When the supply is dead, a crew winds a breaker's closing spring with a hand lever. An arm on the lever's shaft carries a pawl that pushes a ratchet wheel. Design the pin on which the pawl pivots.
- The arm is 6 mm thick, with a reamed 8 mm hole. Its rear face is the datum.
- Behind it come a 1.6 mm washer, which brings the pawl in line with the wheel, and the pawl, 6 mm thick with an 8 mm bore.
- The pawl must swing freely with about 0.3 mm of end play, and must not slide off.
- A pull of 250 N on the 127 mm lever puts 860 N on the pawl, since the teeth lie 37 mm from the shaft.
- The end of another pawl's pin sweeps past 12.2 mm behind the datum.
- The box is closed but outdoors, -40 to +40 °C.
- 600 pins a year.

The pin stands out from one side of the arm, because the other pawl's pin, sweeping past behind, leaves little room for a second support. It is pressed into the arm with 0.03 mm of interference, and a 10 mm head on the front face stops it from being drawn through.

The pawl's middle is about 4.75 mm from the arm, so at the arm's face the pin sees 860 x 4.75 / 49 = 83 MPa. Tempered 42CrMo4 bar carries that easily as bought. The pawl bears with only 860 / (8 x 6) = 18 MPa and swings little, so no hardening follows the turning.

Washer, pawl and play add up to 7.9 mm. A groove of 6 mm diameter begins at 8 mm and takes a clip. The pin ends at 10.4 mm, which leaves 1.8 mm to the pin that sweeps past. Seat, shank and groove are turned in one set-up.

CAD program (build123d, mm):

```python
"""Hand pawl pin."""

from math import radians, sin, tan
from build123d import *

RUN = 0.06  # play of a running fit, off the shaft
TIGHT = 0.03  # interference of a press fit, as H7/s6
PLATE_T = 6
PAWL_BORE = 8
PAWL_PLAY = 0.3
PAWL_WASHER_T = 1.6


def outline(*corners):
    """A face through corners (x, y) or (x, y, radius)."""
    corners = [(*c, 0)[:3] for c in corners]
    points = [Vector(x, y) for x, y, _ in corners]
    ends, edges = [], []
    for k, (p, (_, _, radius)) in enumerate(zip(points, corners)):
        back, on = (points[k - 1] - p).normalized(), (points[(k + 1) % len(points)] - p).normalized()
        half = radians(back.get_angle(on)) / 2
        reach = radius / tan(half)
        ends.append((p + back * reach, p + (back + on).normalized() * (radius / sin(half) - radius) if radius else None, p + on * reach))
    for (start, middle, end), (following, _, _) in zip(ends, ends[1:] + ends[:1]):
        if middle is not None:
            edges.append(Edge.make_three_point_arc(start, middle, end))
        if (following - end).length > 1e-5:
            edges.append(Edge.make_line(end, following))
    face = Face(Wire(edges))
    return face if face.normal_at().Z > 0 else -face


def profile(*corners):
    """The half section (r, z) of a round piece."""
    return Plane.XZ * outline(*corners)


def steps(start, *lengths, bore=0, edge=0.5):
    """The half section of a shaft from z = start, each length as (diameter, z of its end), with both ends chamfered."""
    corners, z = [], start
    for d, end in lengths:
        corners += [(d / 2, z), (d / 2, end)]
        z = end
    (first, _), (last, _), way = corners[0], corners[-1], 1 if z > start else -1
    if edge:
        corners = [(first - edge, start), (first, start + way * edge), *corners[1:-1], (last, z - way * edge), (last - edge, z)]
    return profile((bore / 2, start), *corners, (bore / 2, z))


def pawl_lengths(start):
    end = start + PLATE_T + PAWL_PLAY + 0.1
    return [(PAWL_BORE - RUN, end), (6, end + 0.75), (PAWL_BORE - RUN, end + 2.4)]


washer = PAWL_WASHER_T

with BuildPart() as pin:
    revolve(steps(-PLATE_T - 1.5, (10, -PLATE_T), (PAWL_BORE + TIGHT, 0), *pawl_lengths(washer)))

result = pin.part
```
